Between a robot's cast shoulder and the moulded cap over its motor, this seal keeps out paint mist and wiping water. The cap's rim, 3 mm thick, follows a circle of 96 mm radius about the shoulder axis, joined through 30 mm hollows to a rounded lobe 92 mm wide that reaches 168 mm from the axis at -60°; four 7 mm feet of the cap pass through to the metal at radius 87 mm at 180° and 60°, and at radius 151 mm at -75° and -45°, and hold the gap at 1.4 mm. The cap comes off for service, and 300 seals are needed a year.

A moulded rim is never quite flat, and its screws are far apart, so the seal must be soft. Closed-cell nitrile foam, 2 mm thick, is squeezed to 1.4, or by 30 %. That follows an uneven rim without bending the cap, and closed cells do not soak up water.

The band runs along the rim's outline and is 6 mm wide, twice the rim's thickness, so the rim still lands on it if the seal is laid a little off.

Round each foot the band widens into an eye 14 mm across with a 7.8 mm hole, trimmed at the outline. The feet pass with 0.4 mm to spare all round and also locate the seal during fitting.

The shape is flat and one piece, so it is cut from sheet by water jet with no tool. A laser must not be used: nitrile foam is commonly blended with PVC, which gives off hydrogen chloride when it burns.

The model, in CadQuery:

```python
"""Shoulder gasket."""

import math
import cadquery as cq

FOAM = 2


def polar(radius, angle):
    return radius * math.cos(math.radians(angle)), radius * math.sin(math.radians(angle))


CAP_RADIUS = 96
LOBE_ANGLE, LOBE_LENGTH, LOBE_WIDTH = -60, 168, 92
CAP_HOLES = [polar(87, 180), polar(87, 60), polar(151, LOBE_ANGLE - 15), polar(151, LOBE_ANGLE + 15)]


def cap_outline(inset=0):
    """The shoulder barrel with the lobe that the motor's leads turn in."""
    lobe = (
        cq.Workplane("XY")
        .center(LOBE_LENGTH / 2, 0)
        .rect(LOBE_LENGTH - 2 * inset, LOBE_WIDTH - 2 * inset)
        .extrude(FOAM)
        .edges("|Z")
        .fillet(32 - inset)
    )
    # the two inner corners, where the lobe leaves the barrel
    corners = cq.selectors.BoxSelector(
        (70, -LOBE_WIDTH / 2 - 1, -1), (CAP_RADIUS, LOBE_WIDTH / 2 + 1, FOAM + 1)
    )
    return (
        cq.Workplane("XY")
        .circle(CAP_RADIUS - inset)
        .extrude(FOAM)
        .union(lobe)
        .edges("|Z")
        .edges(corners)
        .fillet(30 + inset)
        .rotate((0, 0, 0), (0, 0, 1), LOBE_ANGLE)
    )


GASKET_BAND, GASKET_EYE = 6, (14, 7.8)

eyes = cq.Workplane("XY").pushPoints(CAP_HOLES).circle(GASKET_EYE[0] / 2).extrude(FOAM)
holes = cq.Workplane("XY").pushPoints(CAP_HOLES).circle(GASKET_EYE[1] / 2).extrude(FOAM)

# the opening leaves the band and the eyes standing
opening = cap_outline(GASKET_BAND).cut(eyes)

result = cap_outline().cut(opening).cut(holes)
```
